- 100 a year, five in each desktop robot: four in the shoulders and one in an elbow.
- It holds the outer ring of a 25 × 37 × 7 ball bearing on the web that carries the joint's servo.
- Datum: joint axis, z = 0 on the web's face. The ring stands on a printed land at z = 2.5, 36.26 mm across, which reaches into this part's bore, and ends at z = 9.5. It must be clamped, although the land's height varies a little.
- Pilots in the web for four 2.2 mm pan-head screws: radius 23.5, at 55°, 125°, 235° and 305°. They can be 0.35 mm off the true axis, which the servo's horn sets.
- The driven part turns in front: its face is at z = 10 outside radius 22.8, and dished to z = 11.5 inside radius 21.3. Its collar has radius 14 at z = 9.5 and widens to 16 at z = 11.5.
- Beside the web, leads pass outside radius 29. In two of the shoulder joints they then cross in front of the flange, at about z = 7.5 and in to about radius 24.
- Tilting load: 1.4 N m steady, about 5 N m when an arm jams.

The web is a print and can place neither the bearing's centre nor its height exactly, so this ring has to forgive both. Its 2.9 mm holes let it float 0.35 mm each way round 2.2 mm screws. The horn centres it, and the screws are tightened last.

For height, a lip at z = 9.5 presses on the outer ring while the flange still stands 0.3 mm off the web. The screws therefore clamp the bearing as long as land and ring together come out less than 0.3 mm low. The ring's width tolerance can take 0.12 mm of that, which leaves 0.18 mm for the print. A print can come out lower than that. A gap still open under the tightened flange shows that the ring is held; if it has closed, the ring may be loose, and 0.3 mm must come off the flange's foot.

It is turned from acetal rod, with the seat bored to 36.96 mm in the same chucking: 0.04 mm of press on the ring.

The body is 41.6 mm across and ends at z = 11, which leaves 0.5 mm to the dished part in front. The flange is 53 mm across, inside the leads that pass the web. Its screw heads end at z = 5.1, which leaves 4.9 mm behind the driven part for those that cross in front. In a jam, 5 N m over screw rows 27 mm apart puts about 93 N on each of two screws.

The model, in CadQuery:

```python
"""Bearing housing. Its lip clamps the outer ring onto the web's land. Pan heads in wide holes fix it where the horn has centred it.
The web's face, z = 0 in the brief, lies at z = 10 here. With waist set to True the outlines are those of another part, a longer housing for two bearings."""

import math
import cadquery as cq

WALL = 3
LEAD_IN = 0.5
WEB_FACE = 10
BEARING_OD = 37
BEARING_W = 7
BEARING_LAND = 1.5
BEARING_Z = 12.5
BEARING_TOP = BEARING_Z + BEARING_W
SEAT_GRIP = 0.02
DRAW, LIP = 0.3, 1.5  # what is left open so that screws clamp a ring, even if the print under it has come out a little low; the lip that bears on it
HOUSING_R, HOUSING_FLANGE_R, HOUSING_HOLE_R, HOUSING_HOLES = 20.8, 26.5, 23.5, (55, 125, 235, 305)
HOUSING_FLOAT = 0.35
HOUSING_SCREW_D = 2.2
HOUSING_HOLE = HOUSING_SCREW_D + 2 * HOUSING_FLOAT
WAIST_DROP, STEADY_OD, STEADY_W, STEADY_LAND, STEADY_PLAY = 20, 32, 4, 1, 0.2
STEADY_Z = BEARING_TOP + WAIST_DROP - STEADY_W
SLEEVE_R = 18.8


def polar(radius, angle):
    return radius * math.cos(math.radians(angle)), radius * math.sin(math.radians(angle))


def turned(*profile):
    """A (radius, z) outline revolved about z."""
    return cq.Workplane("XZ").polyline(profile).close().revolve(360, (0, 0, 0), (0, 1, 0))


HOUSING_SCREWS = [polar(HOUSING_HOLE_R, a) for a in HOUSING_HOLES]
HOUSING_FOOT, HOUSING_TOP = WEB_FACE + DRAW, BEARING_TOP + LIP


def housing_inside(waist=False):
    """The (radius, z) outline of a housing's bore, from its mouth on."""
    seat, land, steady, lip = BEARING_OD / 2 - SEAT_GRIP, BEARING_OD / 2 - BEARING_LAND, STEADY_OD / 2, STEADY_Z + STEADY_W + STEADY_PLAY
    mouth = [(seat + LEAD_IN, HOUSING_FOOT), (seat, HOUSING_FOOT + LEAD_IN), (seat, BEARING_TOP), (land, BEARING_TOP)]
    if not waist:
        return [*mouth, (land, HOUSING_TOP)]
    return [*mouth, (land, STEADY_Z - 2), (steady, STEADY_Z - 1), (steady, lip), (steady - STEADY_LAND, lip), (steady - STEADY_LAND, HOUSING_TOP + WAIST_DROP)]


def housing_outside(waist=False):
    """Its outside, from its far end to its foot."""
    flange, sleeve = HOUSING_FOOT + WALL, [(SLEEVE_R, HOUSING_TOP + 2), (HOUSING_R, HOUSING_TOP)]
    radius, end = (SLEEVE_R, HOUSING_TOP + WAIST_DROP) if waist else (HOUSING_R, HOUSING_TOP)
    return [(radius - LEAD_IN, end), (radius, end - LEAD_IN), *sleeve * waist, (HOUSING_R, flange), (HOUSING_FLANGE_R - LEAD_IN, flange),
            (HOUSING_FLANGE_R, flange - LEAD_IN), (HOUSING_FLANGE_R, HOUSING_FOOT)]


waist = False

screw_holes = (
    cq.Workplane("XY", origin=(0, 0, HOUSING_FOOT))
    .pushPoints(HOUSING_SCREWS)
    .circle(HOUSING_HOLE / 2)
    .extrude(WALL)
)

result = turned(*housing_inside(waist), *housing_outside(waist)).cut(screw_holes)
```
